Inside the round barrel of a remotely aimed camera, this piece joins a 0.3 kg zoom block to the two trunnions on which it tilts. From the point where the tilt axis crosses the line of sight, the block's back lies 28 mm behind, with M3 threads 7 and 17 mm to each side. Its only side pad, on the motor's side, lies 28 mm out; on the cable side its flank lies 22 mm out. The trunnions' 11 mm ends come in along the tilt axis, flattened to 8 mm on the motor's side and 9 mm on the cable side; the motor turns the barrel with up to 0.27 N m. A counterweight and the barrel's tail are screwed on from behind into the same threads, and the barrel's inside radius is 34.5 mm. Yearly need: 400.

One strip bent to a U touches the block's back and its pad on the motor's side. The other arm stands 6 mm clear of the block, so the bends set the distance between the arms. It is laser-cut from 2 mm aluminium, which is light and needs no tool of its own.

Each arm has a slot that takes a trunnion's flats with 0.1 mm of play. The slots are 8.1 and 9.1 mm high, so the thicker trunnion can't go into the motor's side. At 0.27 N m the edges of the narrower slot see about 16 MPa.

The strip is 22 mm high. Its corners then lie 32 mm from the line of sight, inside the barrel's 34.5 mm. Four 3.4 mm holes in the back let the counterweight's and tail's screws through to the block, so they clamp the cradle too.

The model, in build123d:

```python
"""Cradle."""

import math
from functools import cache
from build123d import *

CRADLE_X = 28
CRADLE_Y = 28
CRADLE_T = 2
CRADLE_H = 22
CLEARANCE = {2.5: 2.9, 3: 3.4, 4: 4.5, 5: 5.5, 6: 6.6, 8: 9, 10: 11}
BACK = (0, 1, 0)
SIDES = (-1, 1)
ON_BASE = (Align.CENTER, Align.CENTER, Align.MIN)


def cos(angle):
    return math.cos(math.radians(angle))


def tan(angle):
    return math.tan(math.radians(angle))


def oblong(x0, x1, y0, y1, r=0):
    return [(x0, y0, r), (x1, y0, r), (x1, y1, r), (x0, y1, r)]


def corner(points, k, closed=True):
    """A corner, its radius, the directions into and out of it, and its turn to the left in degrees."""
    p = Vector(*points[k][:2])
    into = (p - Vector(*points[k - 1][:2])).normalized() if closed or k else None
    out = (Vector(*points[(k + 1) % len(points)][:2]) - p).normalized() if closed or k < len(points) - 1 else into
    into = out if into is None else into
    return p, points[k][2] if len(points[k]) > 2 else 0, into, out, math.degrees(math.atan2(into.cross(out).Z, into.dot(out)))


def inset(points, by, closed=True):
    """The outline moved inward (to its left); the radii follow."""
    moved = []
    for k in range(len(points)):
        p, r, into, out, turn = corner(points, k, closed)
        q = p + Vector(0, 0, 1).cross(into + out).normalized() * (by / cos(turn / 2))
        moved.append((q.X, q.Y, r and max(r - by * math.copysign(1, turn), 0.5)))
    return moved


def rounded(points, closed=True):
    """The lines and arcs of an outline."""
    ends, edges = [], []
    for k in range(len(points)):
        p, r, into, out, turn = corner(points, k, closed)
        back = r * tan(abs(turn) / 2)
        ends.append((p - into * back, p + out * back, into))
    for k, (a, b, into) in enumerate(ends):
        if (b - a).length > 1e-6:
            edges.append(Edge.make_tangent_arc(a, into, b))
        if (closed or k < len(ends) - 1) and ((onward := ends[(k + 1) % len(ends)][0]) - b).length > 1e-6:
            edges.append(Edge.make_line(b, onward))
    return Wire(edges)


def outline(points, plane=Plane.XY):
    with BuildSketch(plane) as sketch:
        add(Face(rounded(points)))
    return sketch.sketch


def bent(points, t):
    """The section of a sheet that lies to the left of a line; the radii given are inside radii."""
    face = [(p.X, p.Y, r and r + t * (turn > 0)) for p, r, _, _, turn in (corner(points, k, False) for k in range(len(points)))]
    return face + inset(face, t, False)[::-1]


def slab(points, plane, start, end, mode=Mode.ADD, taper=0):
    """Extrudes an outline from one offset of a plane to another."""
    extrude(outline(points, plane.offset(start)), abs(end - start), dir=plane.z_dir * math.copysign(1, end - start), taper=taper, mode=mode)


def pegs(spots, along, d, length, mode=Mode.ADD, draft=0):
    with Locations(*[Plane(p, z_dir=along) for p in spots]):
        if draft:
            Cone(d / 2, d / 2 - length * tan(draft), length, align=ON_BASE, mode=mode)
        else:
            Cylinder(d / 2, length, align=ON_BASE, mode=mode)


def at_y(spots, y):
    return [(x, y, z) for x, z in spots]


CUT = Mode.SUBTRACT
CRADLE_OUT = CRADLE_X + CRADLE_T
TONGUE = 8
IDLE_TONGUE = 9
ZOOM_SCREWS = [(s * 7, 0) for s in SIDES]
TAIL_SCREWS = [(s * 17, 0) for s in SIDES]


@cache
def make_cradle():
    back = CRADLE_Y + CRADLE_T
    with BuildPart() as cradle:
        slab(bent([(CRADLE_OUT, -22), (CRADLE_OUT, back, CRADLE_T), (-CRADLE_OUT, back, CRADLE_T), (-CRADLE_OUT, -22)], CRADLE_T), Plane.XY, -CRADLE_H / 2, CRADLE_H / 2)
        for s, across in zip(SIDES, (IDLE_TONGUE, TONGUE)):
            slab(oblong(-5.7, 5.7, -across / 2 - 0.05, across / 2 + 0.05, 0.5), Plane.YZ, s * CRADLE_X, s * CRADLE_OUT, CUT)
        pegs(at_y(ZOOM_SCREWS + TAIL_SCREWS, CRADLE_Y), BACK, CLEARANCE[3], CRADLE_T, CUT)
    return cradle.part


result = make_cradle()
```
